- Purpose: takes the drive from a robot's elbow motor to the first gear of its reducer.
- Motor shaft: 32 mm, ground to 32.02 mm, with a 10 mm key, from 5 to 58 mm beyond the motor's flange face.
- Mating wheel: module 3, 28 teeth, 20° pressure angle, 72 mm away; its teeth lie 32 to 62 mm beyond that face.
- A lip seal for a 50 mm shaft sits between 5 and 15 mm from the face. Teeth and wheel run in oil; the motor must stay dry, also along the key.
- Torque: 70 N m held, 140 N m when the brake closes. Up to 4,000 rpm, both ways.
- 600 a year.

The centre distance and the wheel leave 20 teeth: 2 x 72 / 3 - 28. The brake's 140 N m puts 140 / 0.030 = 4.7 kN on a tooth, which case-hardened 16MnCr5 bears easily over 30 mm of width. Between the keyway's corners and the tooth roots 6.3 mm of steel remain.

The teeth stand at the far end of a hub, 57 mm long overall. The hub is 50 mm across, so that it is also the seal's track, and it lies below the tooth roots, where the hob can run out over it.

Oil could still creep through the bore and the keyway. A 40 mm seat, 3.5 mm deep in the front face, takes a pressed sealing disc that covers both.

The bore is ground 0.04 mm tighter than the shaft and shrunk on. The flanks are honed after hardening, because the mesh is fast.

The part in CadQuery (millimetres):

```python
"""A3 pinion. z = 0 is its toothed end, 62 mm beyond the motor's flange face, and z runs back toward the motor."""

import math
import cadquery as cq

PRESS = 0.01
KEYS = {20: (6, 6.5, 12.8), 32: (10, 11, 19.3), 40: (12, 17, 23.3), 60: (12, 27, 33.3)}  # by shaft: width, floor and roof from the axis; 40 and 60 take the low key 12 x 6
BACKLASH = 0.08


def polar(radius, angle, x=0, y=0):
    return x + radius * math.cos(math.radians(angle)), y + radius * math.sin(math.radians(angle))


def keyway(shaft, low, high):
    width, _, roof = KEYS[shaft]
    return cq.Workplane("XY", origin=(0, 0, low)).box(roof, width, high - low, centered=(False, True, False))


def half_tooth(module, teeth, radius):
    """Half the angle that an involute tooth of 20 degrees spans at a radius."""
    base = module * teeth / 2 * math.cos(math.radians(20))
    involute = lambda r: math.tan(a := math.acos(min(base / r, 1))) - a
    return math.degrees((math.pi * module / 2 - BACKLASH) / (module * teeth) + involute(module * teeth / 2) - involute(radius))


def tooth_gaps(module, teeth, low, high):
    """The gaps between spur teeth, with one tooth on +x."""
    root, tip, base = module * (teeth / 2 - 1.25), module * (teeth / 2 + 1.1), module * teeth / 2 * math.cos(math.radians(20))
    radii = [base + (tip - base) * (k / 5) ** 1.5 for k in range(6)]
    spot = lambda r, way: polar(r, way * (180 / teeth - half_tooth(module, teeth, r)))
    gap = (
        cq.Workplane("XY", origin=(0, 0, low))
        .moveTo(*spot(root, -1))
        .threePointArc((root, 0), spot(root, 1))
        .lineTo(*spot(base, 1))
        .spline([spot(r, 1) for r in radii[1:]], includeCurrent=True)
        .threePointArc((tip, 0), spot(tip, -1))
        .spline([spot(r, -1) for r in radii[-2::-1]], includeCurrent=True)
        .close()
        .extrude(high - low)
        .val()
    )
    return cq.Workplane("XY").polarArray(0, 180 / teeth, 360, teeth).eachpoint(lambda loc: gap.moved(loc))


MAIN_MODULE = 3
MAIN_PINION = 20
BORE = 32
WIDE, HUB, LONG = 30, 25, 57  # teeth from z = 0 to wide; a hub of that radius on to long
CAP_R, CAP_DEEP = 20, 3.5  # seat of the disc that shuts a pinion's bore and keyway against the oil

tip = MAIN_MODULE * (MAIN_PINION / 2 + 1)
bore = BORE / 2 - PRESS  # a little under size, because the gear is shrunk on

mouth = [(bore, CAP_DEEP), (CAP_R, CAP_DEEP), (CAP_R, 0.4), (CAP_R + 0.4, 0)]
gear_profile = [*mouth, (tip - 1, 0), (tip, 1), (tip, WIDE - 1), (tip - 1, WIDE), (HUB, WIDE), (HUB, LONG - 1), (HUB - 1, LONG), (bore + 0.5, LONG), (bore, LONG - 0.5)]

result = (
    cq.Workplane("XZ")
    .polyline(gear_profile)
    .close()
    .revolve(360, (0, 0), (0, 1))
    .rotate((0, 0, 0), (0, 0, 1), 180 / MAIN_PINION)  # the seam falls in a tooth gap
    .cut(tooth_gaps(MAIN_MODULE, MAIN_PINION, -1, WIDE + 1))
    .cut(keyway(BORE, 0, LONG))
)
```
